Body shell for a tunnel robot, against dust and splashing water (IP54); 60 a year, little money for tools. Datum: floor under the drive axle, y rearward.

It drops over a deck 350 wide, y −139 to 394, top at z 150, but 215 behind y 286. Leave 4 mm beside it and 13 at the ends for seals. A beam 79 wide, on casters with plates 84 wide, swings out through both sides at y 340, below z 204. Side covers are bonded to both flanks. Blocks with M5 inserts, bonded inside, take eight screws from under the deck, at x ±167 and y −120, −55, 140 and 215, and the tower's screws.

A tower with 3 mm walls, x ±142 and y −108 to 270, with a belly forward to y −150 within x ±80, stands on top from z 346, screwed at z 352: y −26 and 186 each side, x ±120 in front. The battery leaves through a front opening 324 × 164, sill at 160, framed by 17 screws.

Rear: an 80 mm fan, with a filter outside its grille, and a 60 mm loudspeaker at x ±70, z 290; two 18 mm sonars at x ±142, z 250. Operators need three 16 mm buttons, a switch, a stop button and two 22 mm sockets near z 400. Each flank passes three 22 mm grommets.

At 60 a year a large injection mould can't pay. I vacuum form ABS over a male tool, to walls 3 mm thick on average, with 1.2 degrees of draft on every upright wall so that the part comes off. Framed 50 mm outside the tool, the sheet stretches from 0.31 to 0.80 m², so it must start 8 mm thick; the flanks come out thinner than the top. Blowing the hot sheet into a bubble before the tool rises evens the walls. The openings are routed afterwards, so one tool gives them all.

The body is 364 wide and runs from y −155 to 410, which leaves the seals' gaps round the deck. Its top is at z 344. Under the tower it rises into a rim to z 360, 2 mm inside the tower's wall and straight across behind its belly, so water lying on top can't run in. The six tower screws enter this rim. A rim wall of 5 mm would fill the gap to the tower, so where the first forming is over 3 mm there, the tool is cut back by the excess.

At the rear the top steps up to a console at z 400 for buttons and switches, with the sockets in its front face. The lower edge is at z 142 in front, just below the deck's top, and rises to 160 behind. Notches 92 wide, up to z 204, let the beam rock.

The part in FreeCAD (millimetres):

```python
"""Hull."""

import math
import FreeCAD as App
import Part
from FreeCAD import Vector

UP = Vector(0, 0, 1)
DOWN = Vector(0, 0, -1)
LEFT = Vector(1, 0, 0)
BACK = Vector(0, 1, 0)
AHEAD = Vector(0, -1, 0)
BOTH = (1, -1)
CLEAR = {3: 3.4, 4: 4.5, 5: 5.5, 6: 6.6, 8: 9}


def leaning(at, axis, angle):
    """A small turn about a line through at."""
    return App.Placement(Vector(), App.Rotation(axis, angle), Vector(*at))


def circle_of(d, count, first=0):
    turns = [math.radians(first + 360 * k / count) for k in range(count)]
    return [(d / 2 * math.cos(a), d / 2 * math.sin(a)) for a in turns]


def grid(us, vs):
    return [(u, v) for u in us for v in vs]


def pair(u):
    return (u, -u)


def mirrored(half):
    """An outline from its left half."""
    return [*half, *[(-u, *rest) for u, *rest in reversed(half)]]


def oblong(u0, u1, v0, v1, r=0):
    return [(u0, v0, r), (u1, v0, r), (u1, v1, r), (u0, v1, r)]


def legs(before, point, after):
    """The directions into and out of a corner."""
    a, p, b = (Vector(q[0], q[1], 0) for q in (before, point, after))
    return (p - a).normalize(), (b - p).normalize()


def shifted(before, point, after, by):
    """A corner moved to the left of its way; its radius keeps its centre."""
    into, out = legs(before, point, after)
    p = Vector(point[0], point[1], 0) + UP.cross(into + out) * (by / (1 + into.dot(out)))
    r = point[2] if len(point) > 2 else 0
    return p.x, p.y, r and max(r - math.copysign(1, into.cross(out).z) * by, 0.5)


def corners(points):
    return zip([points[-1], *points[:-1]], points, [*points[1:], points[0]])


def inset(points, by):
    turn = math.copysign(1, sum(p[0] * q[1] - q[0] * p[1] for _, p, q in corners(points)))
    return [shifted(*c, by * turn) for c in corners(points)]


def laid(p, axis, at):
    """A point in (y, z), (x, z) or (x, y), set across that axis."""
    return {"x": Vector(at, p.x, p.y), "y": Vector(p.x, at, p.y), "z": Vector(p.x, p.y, at)}[axis]


def outline(points, axis, at):
    """A wire through the corners (u, v) or (u, v, radius)."""
    runs = []
    for before, point, after in corners(points):
        p, r = Vector(point[0], point[1], 0), point[2] if len(point) > 2 else 0
        into, out = legs(before, point, after)
        half = into.getAngle(out) / 2
        bulge = (out - into).normalize() * (r / math.cos(half) - r) if r else Vector()
        reach = r * math.tan(half)
        runs.append((p - into * reach, p + bulge, p + out * reach, r))
    edges = []
    for _, (start, middle, end, r), following in corners(runs):
        if r:
            edges.append(Part.Arc(*[laid(p, axis, at) for p in (start, middle, end)]).toShape())
        if (following[0] - end).Length > 1e-6:
            edges.append(Part.makeLine(laid(end, axis, at), laid(following[0], axis, at)))
    return Part.Wire(edges)


def pad(shape, axis, start, end):
    way = {"x": LEFT, "y": BACK, "z": UP}[axis]
    return Part.Face(outline(shape, axis, start)).extrude(way * (end - start))


def bore(way, points, d, lean=App.Placement()):
    """Holes as deep as the wall, drilled along way from points on a face, then leaned with it."""
    return [Part.makeCylinder(d / 2, WALL, lean.multVec(Vector(*p)), lean.Rotation.multVec(way)) for p in points]


def down(z, spots, d):
    return bore(DOWN, [(x, y, z) for x, y in spots], d)


def along_y(way, y, spots, d, lean):
    return bore(way, [(x, y, z) for x, z in spots], d, lean)


def inward(x, spots, d, leans):
    """The same holes in a left and a right wall."""
    return [hole for s, lean in zip(BOTH, leans) for hole in bore(Vector(-s, 0, 0), [(s * x, y, z) for y, z in spots], d, lean)]


def around(centre, spots):
    return [(centre[0] + u, centre[1] + v) for u, v in spots]


CASTER_Y = 340
WALL, DRAFT, LEAN_Z = 3, 1.2, 162  # the upright walls lean in by the draft; the hull's width and length hold at the height LEAN_Z
TAPER = math.tan(math.radians(DRAFT))
HULL_HALF, HULL_FRONT, HULL_REAR, HULL_TOP = 182, -155, 410, 344
HULL_EDGE, COAMING_EDGE, FORMED_FOOT, BEAM_NOTCH = 7, 2, 120, 204
HEM_FRONT = 142
HEM_REAR = 160
HEM_STEP, HEM_MIDDLE, NOTCH_FRONT, NOTCH_REAR = 230, 146, CASTER_Y - 46, CASTER_Y + 46  # room for the casters and their beam
HEM = [(-200, 0), (450, 0), (450, HEM_REAR), (CASTER_Y, HEM_REAR), (CASTER_Y, HEM_MIDDLE), (HEM_STEP, HEM_MIDDLE), (HEM_STEP, HEM_FRONT), (-200, HEM_FRONT)]
CONSOLE_FRONT, CONSOLE_TOP, CONSOLE_ROW = 338, 400, 372
FRONT_LEAN, REAR_LEAN = leaning((0, HULL_FRONT, LEAN_Z), LEFT, -DRAFT), leaning((0, HULL_REAR, LEAN_Z), LEFT, DRAFT)
CONSOLE_LEAN, SIDE_LEANS = leaning((0, CONSOLE_FRONT, HULL_TOP), LEFT, -DRAFT), [leaning((s * HULL_HALF, 0, LEAN_Z), BACK, -s * DRAFT) for s in BOTH]
ANTENNA_Y = 368
BUTTON_XS, SWITCH_X, SOCKET_X, SOCKET_Z = (62, 96, 130), 24, 143, 374
STOP_X = -100
FAN_X = 70
FAN_Z = 290
GRILLE_D, GRILLE = 12, [(0, 0), *circle_of(30, 6), *circle_of(58, 12)]
SPEAKER_SPOTS = grid(pair(25), pair(25))
SPEAKER_GRILLE = [(0, 0), *circle_of(22, 6), *circle_of(44, 12)]
REAR_SONARS = grid(pair(142), [250])
SIDE_WAYS = [(-60, 278), (180, 206), (ANTENNA_Y - 20, 232)]  # for the cables
FAN_SPOTS = grid(pair(35.75), pair(35.75))  # 80 mm fan
PANEL_T = 2
PANEL_FACE = HULL_FRONT - PANEL_T
PANEL_SPOTS = [*grid((-135, -45, 45, 135), [331]), *grid(pair(169), (187, 241, 295)), *grid(range(-135, 136, 45), [152])]
PANEL_WINDOW = oblong(-162, 162, 160, 324, 10)
INLET, SPEAKER = ((x, FAN_Z) for x in pair(FAN_X))
SKIRT_HALF = 142
SKIRT_FRONT = -108
SKIRT_TOP = 361
TOWER_FOOT = mirrored([(SKIRT_HALF, SKIRT_FRONT, 8), (SKIRT_HALF, 242, 12), (112, 270, 12)])
SKIRT_SCREW_Z, SKIRT_SCREW_YS, SKIRT_SCREW_X, COAMING_TOP = 352, (-26, 186), 120, 360
SKIRT_LEANS = [leaning((s * SKIRT_HALF, 0, SKIRT_TOP), BACK, -s * DRAFT) for s in BOTH]
SKIRT_GAP = 2
COAMING = [(x, y, r + 2.5) for x, y, r in inset(TOWER_FOOT, WALL + SKIRT_GAP)]  # the tower stands over it
COAMING_HOLES = [*inward(SKIRT_HALF - WALL - SKIRT_GAP, grid(SKIRT_SCREW_YS, [SKIRT_SCREW_Z]), 6, SKIRT_LEANS),
                 *along_y(BACK, SKIRT_FRONT + WALL + SKIRT_GAP, grid(pair(SKIRT_SCREW_X), [SKIRT_SCREW_Z]), 6, leaning((0, SKIRT_FRONT, SKIRT_TOP), LEFT, -DRAFT))]
HULL_HOLES = [*along_y(BACK, HULL_FRONT, PANEL_SPOTS, CLEAR[4], FRONT_LEAN),
              *COAMING_HOLES,
              *along_y(AHEAD, HULL_REAR, around(INLET, FAN_SPOTS), 5.2, REAR_LEAN),
              *along_y(AHEAD, HULL_REAR, around(SPEAKER, SPEAKER_SPOTS), 5.2, REAR_LEAN),
              *along_y(AHEAD, HULL_REAR, REAR_SONARS, 18.5, REAR_LEAN),
              *inward(HULL_HALF, SIDE_WAYS, 22, SIDE_LEANS),
              *along_y(AHEAD, HULL_REAR, around(INLET, GRILLE), GRILLE_D, REAR_LEAN),
              *along_y(AHEAD, HULL_REAR, around(SPEAKER, SPEAKER_GRILLE), 8, REAR_LEAN),
              *down(CONSOLE_TOP, grid(BUTTON_XS, [CONSOLE_ROW]), 16.5),
              *down(CONSOLE_TOP, grid((SWITCH_X, STOP_X), [CONSOLE_ROW]), 22.5),
              *along_y(BACK, CONSOLE_FRONT, grid(pair(SOCKET_X), [SOCKET_Z]), 22.5, CONSOLE_LEAN)]


def drafted(shape, wall, z, start):
    """A loft's row: the outline that holds at start, so far inside it and drawn in by the draft."""
    return outline(inset(shape, wall + (z - start) * TAPER), "z", z)


def hull_body(wall):
    """The hull between its fenders, or with wall the room inside it, which is the forming tool."""
    foot, deck, top = ((z - LEAN_Z) * TAPER for z in (FORMED_FOOT, HULL_TOP, CONSOLE_TOP))
    body = pad(inset([(HULL_FRONT + foot, FORMED_FOOT), (HULL_REAR - foot, FORMED_FOOT), (HULL_REAR - top, CONSOLE_TOP, 9), (CONSOLE_FRONT + top - deck, CONSOLE_TOP, 9),
                      (CONSOLE_FRONT, HULL_TOP, 6), (HULL_FRONT + deck, HULL_TOP, 6)], wall), "x", -200, 200)
    body = body.common(pad(inset(mirrored([(HULL_HALF - (z - LEAN_Z) * TAPER, z) for z in (100, 420)]), wall), "y", -200, 450))
    body = body.makeFillet(HULL_EDGE - wall, [e for e in body.Edges if abs(e.CenterOfMass.x) > HULL_HALF - 20 and e.CenterOfMass.z > FORMED_FOOT + 10])
    rows = [drafted(COAMING, wall, z, SKIRT_TOP) for z in (HULL_TOP - 2 * WALL, COAMING_TOP + 2 * WALL - wall)]
    body = body.fuse(Part.makeLoft(rows, True, True))
    if not wall:
        body = body.makeFillet(COAMING_EDGE, [e for e in body.Edges if abs(e.CenterOfMass.z - HULL_TOP) < 0.01 and abs(e.CenterOfMass.x) < SKIRT_HALF
                                              and SKIRT_FRONT < e.CenterOfMass.y < CONSOLE_FRONT - 20])
    return body


shell = hull_body(0).cut(hull_body(WALL))
shell = shell.cut(pad(TOWER_FOOT, "z", COAMING_TOP, CONSOLE_TOP))
shell = shell.cut(pad(HEM, "x", -200, 200))
for side in BOTH:
    shell = shell.cut(pad(oblong(NOTCH_FRONT, NOTCH_REAR, FORMED_FOOT, BEAM_NOTCH), "x", side * 170, side * 200))
shell = shell.cut(pad(PANEL_WINDOW, "y", PANEL_FACE, HULL_FRONT + 10))
shell = shell.cut(HULL_HOLES)

result = shell
Part.show(result)
```
